Solar modules enter and leave a fenced machine through a horizontal slot at each end. Welded mesh panels close the fence above and below the slot, and this part is the panel edge that borders it.

- The panel hangs between two posts with 1,940 mm between their faces. Fixing lugs, 12 mm thick, take up the space at each side.
- Three uprights, 30 mm square, are welded to the rail: one flush with each end and one in the middle. Mesh is welded between them.
- The panel is fixed to the posts at its sides, and braces or a tie hold the edge away from the slot. Nothing outside the panel holds this rail in the middle.
- People lean on this edge: allow 500 N at mid-length.
- Needed: 240 a year, painted after welding.

The length follows from the gap: 1,940 less two lugs is 1,916 mm. I use square steel tube to match the uprights, 30 × 30 mm, so the faces are flush and the joints are plain welds on square-sawn ends.

The wall is 3 mm. Taking the rail alone over its full length, 500 N at the middle gives 500 × 1.916 / 4 = 240 N m. The section modulus is about 2,480 mm³, so the stress is 97 MPa, well below the 235 MPa yield of S235. It bends by about 9 mm and springs back.

The rail has no holes. The panel's lugs sit on the uprights, so the edge beside the passing glass stays smooth, and the same piece serves above and below the slot.

The model, in CadQuery:

```python
"""End rail."""

import cadquery as cq

LUG_T = 12
TUBE_W = 40
POST_Y = 990
BAR, BAR_WALL, BAR_R = 30, 3, 4  # panel frames
END_PANEL_L = 2 * (POST_Y - TUBE_W / 2 - LUG_T)


def rounded_bar(w, h, length, radius):
    return cq.Workplane("XY").box(w, h, length).edges("|Z").fillet(radius)


length = END_PANEL_L

bore = rounded_bar(BAR - 2 * BAR_WALL, BAR - 2 * BAR_WALL, length, BAR_R - BAR_WALL)
result = rounded_bar(BAR, BAR, length, BAR_R).cut(bore)
```
